Inside an ion source, a conductor must bring 1,200 V and about 0.7 A from a coupler of 4.1 mm bore, 58 from the axis, to a spring contact 170 from the axis on the same radius. Heights count from the earthed back plate's front face: the coupler's bore is open from 12 to 22, and a steel ring between 182 and 190 carries the contact on alumina bushes of 4.4 bore, in a stack that with its two M4 nuts reaches from 174.8 to 198.2. On the way lie a quartz cup of 125 radius from 82 up, a live coil of 138 outer radius above 96 and earthed water tube at a radius of 192; the parts run in vacuum at up to 350 °C, where the ring grows outward by about 1 mm, and 80 conductors are needed a year.

A stiff rod keeps its distance from its neighbours without supports along the way, which a flexible wire would not. So the lead is 4 mm 304L rod with two bends. Its resistance hardly matters: 0.00072 × 290 / 12.6 = 0.017 Ω, or 8 mW at 0.7 A.

From the coupler it rises, crosses outward at a height of 52, then runs up to the contact. At that height it has 50 mm to the earthed plate and nearly 28 to the cup. The outer leg, at 170, passes 30 from the coil and 20 from the water tube.

The rod is also its own screw: the last 30 mm are threaded M4, enough for the whole stack between the nuts with 1.8 left over in front.

When the hot ring moves out by 1 mm, the 123 mm of rod up to the stack bend with at most 12 × 193,000 × 12.6 × 1 / 123³ = 16 N, even if held rigidly at both ends. Both bends have a radius of 10, two and a half diameters.

CAD program (CadQuery, mm):

```python
"""Grid lead.

The origin is the middle of the end in the coupler, 58 from the source's axis
and 13 above the back plate's front face; x points away from the axis.
LEAD_Z, LEAD_CROSS_Z and LEAD_END_Z count from 18 below that face.
"""

import cadquery as cq

SHV_R = 58
LEAD_D = 4
LEAD_R = 170
LEAD_BEND = 10
LEAD_Z = 31
LEAD_CROSS_Z = 70
LEAD_END_Z = 218

lead_path = (
    cq.Workplane("XZ")
    .moveTo(0, 0)
    .lineTo(0, LEAD_CROSS_Z - LEAD_Z - LEAD_BEND)
    .tangentArcPoint((LEAD_BEND, LEAD_BEND), relative=True)
    .lineTo(LEAD_R - SHV_R - LEAD_BEND, LEAD_CROSS_Z - LEAD_Z)
    .tangentArcPoint((LEAD_BEND, LEAD_BEND), relative=True)
    .lineTo(LEAD_R - SHV_R, LEAD_END_Z - LEAD_Z)
)

lead = cq.Workplane("XY").circle(LEAD_D / 2).sweep(lead_path)

result = lead
```
